Design the upright shaft that joins a toy quadcopter's gear to its propeller, 400,000 a year. Heights are from the bottom of the lower bearing. Two plain bearings, bored 2.15 mm, span 0 to 3.2 mm and 8.4 to 11.6 mm; the upper one is slipped over the shaft's top during assembly. Between them sits a plastic gear hub, bored 1.95 mm, from 3.55 to 8.4 mm. The propeller's bore runs from 12.1 to 19.7 mm, where it closes: 2.12 mm wide up to 14.5 mm, 2.03 mm up to 18.3 mm and 1.92 mm above. Its retaining screw, M1.2 x 0.25 and 4 mm long, seats at 21.9 mm and must hold in the shaft. Gear and propeller pass up to 3.1 mN m through it when a blade is blocked; normal running reaches 11,000 rpm indoors.

The screw sets the diameter. An M1.2 thread in a 2 mm shaft leaves 0.4 mm of wall, where a 1.5 mm shaft would leave only 0.15 mm. Torque is no problem: at the tapped end the stress is 3.1 x 1 / 1.37 = 2.3 MPa.

The shaft is 19 mm long, from 0.7 mm above the datum to the closed end of the propeller's bore. The screw reaches 1.8 mm into it, about seven turns. The thread is 3 mm deep and the drilled hole 3.8 mm, so the screw never bottoms.

Soft steel C10C is cut from wire and headed, which suits a plain pin in such numbers, then drilled and tapped. Knurls under gear and propeller rise to 2.06 mm and still pass the 2.15 mm bearings. The gear's runs from 4 to 8 mm above the datum. The propeller's runs from 14.5 to 15.9 mm and ends level with the bottom of the drilled hole. There it grips in the 2.03 mm bore, where a plain 2 mm pin would lie 0.03 mm loose, and it stays out of the 1.92 mm one. Chamfers of 0.3 mm below and 0.1 mm on top ease it into its mating bores.

The model, in CadQuery:

```python
"""Rotor shaft. Tapped for the propeller's screw. z = 0 is the shaft's lower end, 0.7 mm above the brief's datum."""

import math

import cadquery as cq

SHAFT_D = 2
SHAFT_L = 19
HUB_SCREW_D = 1.2
TAP_DEPTH, TAP_DRILL, DRILL_DEPTH = 3, 0.95, 3.8
KNURL_RISE, KNURLS = 0.03, [(3.3, 7.3), (13.8, SHAFT_L - DRILL_DEPTH)]  # where the gear's and the propeller's start and stop


shaft = (
    cq.Workplane("XY")
    .circle(SHAFT_D / 2)
    .extrude(SHAFT_L)
    .faces("<Z")
    .edges()
    .chamfer(0.3)
    .faces(">Z")
    .edges()
    .chamfer(0.1)
)

knurl = []
for k in range(48):
    r, a = SHAFT_D / 2 + KNURL_RISE * (-1) ** k, math.radians(7.5 * k)
    knurl.append((r * math.cos(a), r * math.sin(a)))

for start, stop in KNURLS:  # straight knurls, which rise to 2.06 across and pass the bushes
    shaft = shaft.union(
        cq.Workplane("XY").workplane(offset=start).polyline(knurl).close().extrude(stop - start)
    )

shaft = (
    shaft.faces(">Z")
    .workplane(origin=(0, 0, SHAFT_L))
    .cboreHole(TAP_DRILL, HUB_SCREW_D, TAP_DEPTH, DRILL_DEPTH)
)

result = shaft
```
